Between the base and the upper body of a round toy robot there is a 17 mm gap, and this ring fills it. Styling wants a shallow hollow waist there. Heights count from the base's top edge.

The base is 105 mm across, with a rebate inside its rim, 102.4 mm across and 2.6 mm deep. The upper body's edge, 102.4 mm across, lies at 17 mm. A lip 98.6 mm across hangs 2.5 mm below that edge. The two bodies are drawn together by other parts, and no gap may show.

Inside, two level 3 mm pins lie at a height of 11 mm, with their outer corners 47.7 mm from the axis. The ring must stop them walking out by more than 1 mm. A child leaning on the robot puts 100 N down through the ring. It's used indoors. We build 100,000 robots a year, with one ring each.

Nothing needs to fasten this ring, since its neighbours clamp it. It only has to locate itself and hide the joints. A lip 2.5 mm deep and 101.8 mm across enters the base's rebate, and a socket 99.2 mm across takes the upper body's lip. Both have 0.3 mm play all round, so moulded rings that are slightly oval still go together.

The material is injection-moulded ABS. The outside narrows to about 101.4 mm between two wider edges, so it can't leave a plain cavity, and two side slides form it. The inside is narrowest at the socket's ledge and opens both ways from there, so simple cores will do.

The wall is 2.5 mm at the waist, which puts the inside at a radius of about 48.1 mm. The pins can move out 0.5 mm with the ring central, and 0.8 mm if its play lets it sit 0.3 mm to one side, which is still under 1 mm. The thinnest loaded wall, 1.2 mm beside the socket, carries 100 N at about 0.3 MPa.

CAD program (build123d, mm):

```python
"""Waist band; z = 0 lies 29 mm below the base's top edge."""

from build123d import *

DIAMETER = 105
WALL = 2.5  # shells
LEAD_IN = 0.3
FIT = 0.1  # spare depth of the socket, and taper of the inside
BASE_TOP = 29
BAND_TOP, BAND_TOP_R, WAIST_Z, WAIST_R = 46, 51.2, 39, 50.7
LIP_H, LIP_T, LIP_PLAY = 2.5, 1.2, 0.3

foot, top = DIAMETER / 2 - WALL + LIP_T - LIP_PLAY, BAND_TOP_R - WALL + 0.9
with BuildPart() as band:
    with BuildSketch(Plane.XZ):
        with BuildLine():
            ThreePointArc((DIAMETER / 2, BASE_TOP + 0.2), (WAIST_R, WAIST_Z), (BAND_TOP_R, BAND_TOP))
            Polyline((BAND_TOP_R, BAND_TOP), (top, BAND_TOP), (top, BAND_TOP - LIP_H - FIT), (WAIST_R - WALL - FIT, BAND_TOP - LIP_H - FIT),
                     (WAIST_R - WALL, WAIST_Z - 2), (foot - LIP_T, BASE_TOP + 1), (foot - LIP_T + FIT, BASE_TOP - LIP_H), (foot - LEAD_IN, BASE_TOP - LIP_H),
                     (foot, BASE_TOP - LIP_H + LEAD_IN), (foot, BASE_TOP), (DIAMETER / 2, BASE_TOP), (DIAMETER / 2, BASE_TOP + 0.2))
        make_face()
    revolve(axis=Axis.Z)

result = band.part
```
